A positioning platform's data connector, a 78-pin D-sub of shell size D, is soldered to a board inside the base and needs a panel to hold it at the rim and earth its shell to the base. From the connector's centre, the flange behind the panel is 66.9 × 15.4 mm, the shell 53.6 × 11.9 mm, and the M3 jack posts sit at ±30.55 mm. The base offers a flat seat with M2.5 threads at ±37.5 mm on the same line, in a recess 90 mm wide that reaches from 15.3 mm below the centre to 15.7 mm above. The opening in the seat is 69 mm wide and reaches from 10.3 mm below the centre up to the top of the recess. The board's height varies by a tenth or two. Plugs are fitted by hand, in a dry lab; 150 a year.

This is a flat plate with holes, so I laser it from 2 mm 5052 sheet. At 82 × 29 mm it stays inside the recess with about 1 mm above and below. It overlaps the seat on both sides of the 69 mm opening and below it, but leaves a 1.2 mm slit open along the top. That is too narrow for a finger, and does no harm in a dry lab.

The shell opening is 2.2 mm larger than the shell, 14.1 mm high, so the 15.4 mm flange still bears all along its edges. Separate post holes would leave webs of about 1.7 mm beside the opening, thinner than the sheet. I run one 3.4 mm slot from post to post instead, and the whole cut-out becomes a single contour.

The fixing holes are 2.9 mm for M2.5 screws. That gives 0.2 mm each way, so the panel follows the soldered connector and doesn't strain its joints. The front is anodised. The back stays bare, because both the connector's flange and the base's seat touch it there, and that contact is the earth path.

The part in build123d (millimetres):

```python
"""Connector panel. Its back is bare metal, like its seat; the play of its holes lets it follow the main board's height."""

from build123d import *

CLEAR = {2: 2.4, 2.5: 2.9, 3: 3.4, 4: 4.5, 5: 5.5, 6: 6.6}
PANEL_W = 82
PANEL_H = 29
PANEL_T = 2
PANEL_SCREW_Y = 37.5
DD_POSTS = 61.1
DD_SHELL = (53.6, 11.9)
CUTOUT_PLAY = 2.2


def d_shape(size, more=0):
    """The outline of a D-sub shell."""
    with BuildSketch() as shell:
        Trapezoid(size[0] + more + 1, size[1] + more, 80)
        fillet(shell.vertices(), 2.5 + more / 2)
    return shell.sketch


with BuildPart() as panel:
    with BuildSketch():
        RectangleRounded(PANEL_W, PANEL_H, 1)
        add(d_shape(DD_SHELL, CUTOUT_PLAY), mode=Mode.SUBTRACT)
        SlotCenterToCenter(DD_POSTS, CLEAR[3], mode=Mode.SUBTRACT)
        with GridLocations(2 * PANEL_SCREW_Y, 0, 2, 1):
            Circle(CLEAR[2.5] / 2, mode=Mode.SUBTRACT)
    extrude(amount=PANEL_T)

result = panel.part
```
